A safety scanner looks out of a slot in a mobile robot's nose. This part carries it, lets it be levelled, and props the slot's floor. Datum: y from the front face of two posts, z from the scanner's base, x from the middle.

- Posts: 40 mm profile with M6 slot nuts, at x = ±100, running well below the scanner.
- Scanner: 0.67 kg, 101 x 102 mm, centred at y = 69, with M5 threads at x = ±35. Two 15 mm plugs hang below it at x = ±12. It slides in from the front with its plugs on.
- Slot floor: 2 mm sheet, underside at z = -2, with screw holes for M4 at x = ±130, y = 61, and a notch 105 mm wide round the scanner, from y = 16 to the front.
- The nose's skin limits it to y = 128 in the middle and 108 at x = ±160.
- 100 N on the floor's front edge may tilt the scanner by 0.2° at most.
- 60 a year.

Tilt decides the thickness. The shelf overhangs its bend by about 118 mm. In 5 mm steel, 320 mm wide, 100 N at its edge turns it by 100 x 118² / (2 x 210,000 x 3,333) = 0.001 rad, or 0.06°. At 3 mm that would be 0.26°, over the limit. The upright leg bends too, over the 32 mm between shelf and screws. That adds at least 100 x 118 x 32 / (210,000 x 3,333) = 0.0005 rad, or 0.03°, and more because only two screws hold it, so the total is to be tested.

The part is an angle, cut by laser and bent once. Its 46 mm leg hangs down the posts, with a hole for an M6 screw at each. The shelf's top lies at z = -2, directly under the slot's floor. Its front follows the nose.

A way 42 mm wide, open to the front, lets the two plugs pass with 1.5 mm at each side. Two 5.8 mm holes take the scanner's screws. Around them are four M5 threads for set screws, which lift the scanner off the shelf and level it. Two M4 threads hold the floor. Five millimetres of steel gives the M5 threads six turns, so no nuts are needed.

CAD program (build123d, mm):

```python
"""Scanner bracket, as it sits in the robot: the posts' front face is at y = 359 and the scanner's base at z = 250."""

from collections import namedtuple
from build123d import *

PITCH = {2.5: 0.45, 3: 0.5, 4: 0.7, 5: 0.8, 6: 1, 8: 1.25, 10: 1.5, 12: 1.75}
CLEAR = {2.5: 2.9, 3: 3.4, 4: 4.5, 5: 5.5, 6: 6.6, 8: 9}
LENGTH = 1000
WIDTH = 600
END_Y, NOSE_Y, SIDE_X = -LENGTH / 2, LENGTH / 2, WIDTH / 2
CORNER_R, NOSE_R = 90, 230
SKIN = 2
SLOT_LOW = 250
NOSE_T = 3
LIP = (24, 10)
BAR = 40
ARM_Y = 339
ARM_POST_X = 100
SCANNER = (101, 102, 80)
SCANNER_Y = 428
SCANNER_SCREW = 35
SCANNER_JACK = 30
SCANNER_PLUG_X = 12
SCANNER_PLUG = (15, 40, 8)
PLUG_WAY = 42
PROP_T, PROP_W, PROP_LEG, PROP_SCREW_Z, FLOOR_SCREW = 5, 320, 46, 214, (130, 420)
Fold = namedtuple("Fold", "points radius t plane")
ARM_POST_FACE = ARM_Y + BAR / 2
PROP_Z = SLOT_LOW - SKIN
SCANNER_BRACKET = Fold([(NOSE_Y, PROP_Z - PROP_T / 2), (ARM_POST_FACE + PROP_T / 2, PROP_Z - PROP_T / 2), (ARM_POST_FACE + PROP_T / 2, PROP_Z - PROP_LEG)], 1.5 * PROP_T, PROP_T, Plane.YZ)


def facing(origin, way):
    """A place whose z points the given way."""
    return Plane(origin, z_dir=way).location


def both_sides(points):
    return points + [(-x, y) for x, y in points[::-1]]


def drilled(places, d, depth):
    with Locations(*places):
        Hole(d / 2, depth)


def tapped(places, d, depth, blind=False):
    drilled(places, d, depth)
    if blind:
        drilled(places, d - PITCH[d], depth + 3 * PITCH[d])


def sheet(fold, start, end):
    """The bent strip, from start to end across its plane."""
    with BuildSketch(fold.plane.offset(start)) as section:
        with BuildLine():
            FilletPolyline(*fold.points, radius=fold.radius)
        trace(line_width=fold.t)
    extrude(section.sketch, end - start, dir=fold.plane.z_dir)


def plan(inset, tip, z=0):
    """The cabinet's outline."""
    x = SIDE_X - inset
    with BuildSketch() as outline:
        with BuildLine():
            FilletPolyline((-x, 0), (-x, END_Y + inset), (x, END_Y + inset), (x, 0), radius=CORNER_R - inset)
            FilletPolyline((x, 0), (x, tip - inset), (-x, tip - inset), (-x, 0), radius=NOSE_R - inset)
        make_face()
    return Pos(0, 0, z) * outline.sketch


ARM_POSTS = [(ARM_POST_X, ARM_Y), (-ARM_POST_X, ARM_Y)]
FLOOR_SCREWS = both_sides([FLOOR_SCREW])
SCANNER_SCREWS, SCANNER_PLUGS = (both_sides([(x, SCANNER_Y)]) for x in (SCANNER_SCREW, SCANNER_PLUG_X))
SCANNER_JACKS = both_sides([(SCANNER_SCREW, SCANNER_Y + y) for y in (SCANNER_JACK, -SCANNER_JACK)])

with BuildPart() as part:
    sheet(SCANNER_BRACKET, -PROP_W / 2, PROP_W / 2)
    extrude(plan(NOSE_T + 5, NOSE_Y - LIP[1]), SLOT_LOW, dir=(0, 0, 1), mode=Mode.INTERSECT)
    with BuildSketch(Plane.XY.offset(PROP_Z)):
        with Locations((0, SCANNER_Y - SCANNER_PLUG[0])):
            RectangleRounded(PLUG_WAY, SCANNER[1], 8, align=(Align.CENTER, Align.MIN))
    extrude(amount=-PROP_T, mode=Mode.SUBTRACT)
    drilled([(x, y, PROP_Z) for x, y in SCANNER_SCREWS], CLEAR[5] + 0.3, PROP_T)
    tapped([(x, y, PROP_Z) for x, y in SCANNER_JACKS], 5, PROP_T)
    tapped([(x, y, PROP_Z) for x, y in FLOOR_SCREWS], 4, PROP_T)
    drilled([facing((x, ARM_POST_FACE + PROP_T, PROP_SCREW_Z), (0, 1, 0)) for x, _ in ARM_POSTS], CLEAR[6] + 0.4, PROP_T)

result = part.part
```
